The rod of a small air cylinder joins the piston to the customer's load. Distances run forward from the shoulder that seats in the piston.

- Piston: socket 9.525 mm across and 3 mm deep; behind the shoulder, a 1/4-28 thread 12.5 mm deep. Tightened to 4 N m.
- A polyurethane pad, 16 mm across, 8 mm hole, 5 mm thick, must stay against the piston's front face at 3 mm, unglued.
- Bronze bush of 9.525 mm bore, then a wiper. With the rod in, the gland's outer face lies at 66.9 mm, and a 5/16 inch spanner must fit in front of it.
- Load: a 1/4-28 stud 28.5 mm long, 19 mm of it outside.
- Front end no further than 90 mm.
- 2.3 kN in the hardest stops, pull or push.
- Seals run on the surface. 1,000 a year.

A rod that seals run on wants a hard, smooth skin, so I turn C45, grind it to 9.475 mm and hard chrome it 0.01 mm thick with the threads masked. The chrome adds 0.02 mm to the diameter, which leaves 0.03 mm of running play in the bush.

The tail is 11 mm long, 1.5 mm short of the thread's end, so the shoulder seats. Its 5.1 mm relief is the weakest section, 20.4 mm². Tightening pulls 3.1 kN, which is 154 MPa, and the 2.3 kN stop stays below that preload.

A groove 8 mm across, from 3 to 8 mm, holds the stretched pad against the piston.

The front end is at 78.7 mm. Its last 6.4 mm are turned to 9.3 mm and carry four flats 7.9 mm apart, so a spanner finds a grip every quarter turn. They begin 5.4 mm clear of the gland. The stud's hole is tapped 11 mm deep behind them and leaves only 0.8 mm under each flat. The section there is still 27 mm², or 85 MPa in the hardest stop.

The model, in FreeCAD:

```python
"""Piston rod. The shoulder that bears in the piston lies on z = 0."""

from math import radians, tan

import FreeCAD as App
import Part
from FreeCAD import Vector

INCH = 25.4
STROKE = 1 / 2 * INCH
EDGE = 0.3  # broken edges
FIT = 0.05  # play of a pilot, taken off the shaft
DRILL_POINT = 118
ROD_THREAD = 6.35
ROD_DRILL = 5.5
FLANGE_T = 7.9
CAP_L, GAP, HEAD_L = 29, 40, 46.2
RECESS_DEPTH = 3.2
TUBE_L = GAP + 2 * RECESS_DEPTH
BEARING_BORE = 3 / 8 * INCH
PAD_HOLE = 8
PAD_T = 5
PISTON_L = TUBE_L - STROKE - 2 * PAD_T
SOCKET_DEPTH = 3
ROD_D = BEARING_BORE - FIT  # before chrome
ROD_OUT = 15  # from the cylinder head's front face to the rod's front end, retracted
ROD_END_D, ROD_END_CHAMFER = 9.3, 1
FLATS_AF, FLATS_L = 7.9, 6.4  # for a 5/16 inch spanner
TAIL_L, TAIL_NECK_D, TAIL_NECK_L = 11, 5.1, 2
THREAD_CHAMFER = 0.6
ROD_TAPPED = 11
ROD_DRILLED = 13
CAP_X = FLANGE_T + CAP_L
HEAD_X = CAP_X + GAP
FRONT_X = HEAD_X + HEAD_L
TUBE_X = CAP_X - RECESS_DEPTH
PISTON_X = TUBE_X + PAD_T
ROD_X = PISTON_X + PISTON_L - SOCKET_DEPTH
SHOULDER_X = FRONT_X + ROD_OUT
ROD_L = SHOULDER_X - ROD_X


def half_section(*corners):
    """Half of a round piece's section, from (diameter, height) corners."""
    points = [Vector(d / 2, 0, z) for d, z in corners]
    return Part.Face(Part.makePolygon(points + points[:1]))


def point_depth(d):
    """Length of a drill's point."""
    return d / 2 / tan(radians(DRILL_POINT / 2))


flats = ROD_L - FLATS_L
rod = half_section(
    # Thread for the piston, with its relief
    (0, -TAIL_L),
    (ROD_THREAD - 2 * THREAD_CHAMFER, -TAIL_L),
    (ROD_THREAD, -TAIL_L + THREAD_CHAMFER),
    (ROD_THREAD, -TAIL_NECK_L),
    (TAIL_NECK_D, -TAIL_NECK_L),
    (TAIL_NECK_D, 0),
    (ROD_D - 2 * EDGE, 0),
    (ROD_D, EDGE),
    # Groove that keeps the front shock pad against the piston
    (ROD_D, SOCKET_DEPTH),
    (PAD_HOLE, SOCKET_DEPTH),
    (PAD_HOLE, SOCKET_DEPTH + PAD_T),
    (ROD_D, SOCKET_DEPTH + PAD_T),
    (ROD_D, flats - EDGE),
    (ROD_END_D, flats),
    (ROD_END_D, ROD_L - ROD_END_CHAMFER),
    (ROD_END_D - 2 * ROD_END_CHAMFER, ROD_L),
    (0, ROD_L),
).revolve(Vector(0, 0, 0), Vector(0, 0, 1), 360)

# Four wrench flats
around = Part.makeCylinder(ROD_D, FLATS_L, Vector(0, 0, flats))
square = Part.makeBox(FLATS_AF, FLATS_AF, FLATS_L, Vector(-FLATS_AF / 2, -FLATS_AF / 2, flats))
rod = rod.cut(around.cut(square))

# Tapped for the stud
hole = half_section(
    (0, ROD_L),
    (ROD_THREAD, ROD_L),
    (ROD_THREAD, ROD_L - ROD_TAPPED),
    (ROD_DRILL, ROD_L - ROD_TAPPED),
    (ROD_DRILL, ROD_L - ROD_DRILLED),
    (0, ROD_L - ROD_DRILLED - point_depth(ROD_DRILL)),
).revolve(Vector(0, 0, 0), Vector(0, 0, 1), 360)
rod = rod.cut(hole)

result = rod
Part.show(result)
```
